When a robot vacuum's dust bin is dropped into place, air must pass from its filter into a suction duct without drawing dust from the gap between them. The filter, 80 × 46 mm, is flush in the bin's back wall, and opposite it, on the same centre, the duct has an opening of 72 × 38 mm in a flat face 52 mm high, which narrows from 84 mm wide at its foot to 82.9 mm at its top; the faces are 2.1 mm apart and both lean 0.6°, so that the gap opens as the bin is lifted. The seal faces 3,200 Pa of suction and fine dust, and must let the bin slide in and out from above every few days. One goes into each of 60,000 robots a year.

A flat frame closes this gap, so I die-cut it from self-adhesive closed-cell foam and stick it to the duct, where it stays when the bin comes out. Moulded rubber would need its own tool and push harder on the bin.

The foam is 3 mm thick and is squeezed to 2.1 mm, by 30 %. That takes up the small errors of two moulded faces. I use a soft grade, so the bin still drops home under its own weight and a light push. The faces lean by only 0.6°, so 10 mm of lift eases the squeeze by just 0.1 mm. The foam is therefore rubbed all the way out, and its wear has to be tested.

The opening matches the duct's 72 × 38 mm and doesn't narrow the air path. Outside, the frame is 83 × 50 mm. It covers the joint round the filter by 1.5 to 2 mm and so seals on the bin's wall as well as on the filter's frame, yet still fits on the duct's face. Near the top that face is only 83 mm wide too, so the frame has to be stuck on centrally; a few tenths of a millimetre of overhang there do no harm.

The model, in CadQuery:

```python
"""Bin gasket."""

import cadquery as cq

FILTER_W = 72
FILTER_H = 38


def plate(w, h, r):
    return cq.Sketch().rect(w, h).vertices().fillet(r)


gasket = (
    cq.Workplane("XY")
    .placeSketch(plate(FILTER_W + 11, FILTER_H + 12, 3))
    .extrude(3)
    .placeSketch(plate(FILTER_W, FILTER_H, 3))
    .cutThruAll()
)

# The sketch is placed at z = 0, so the opening runs through the full thickness.
result = gasket
```
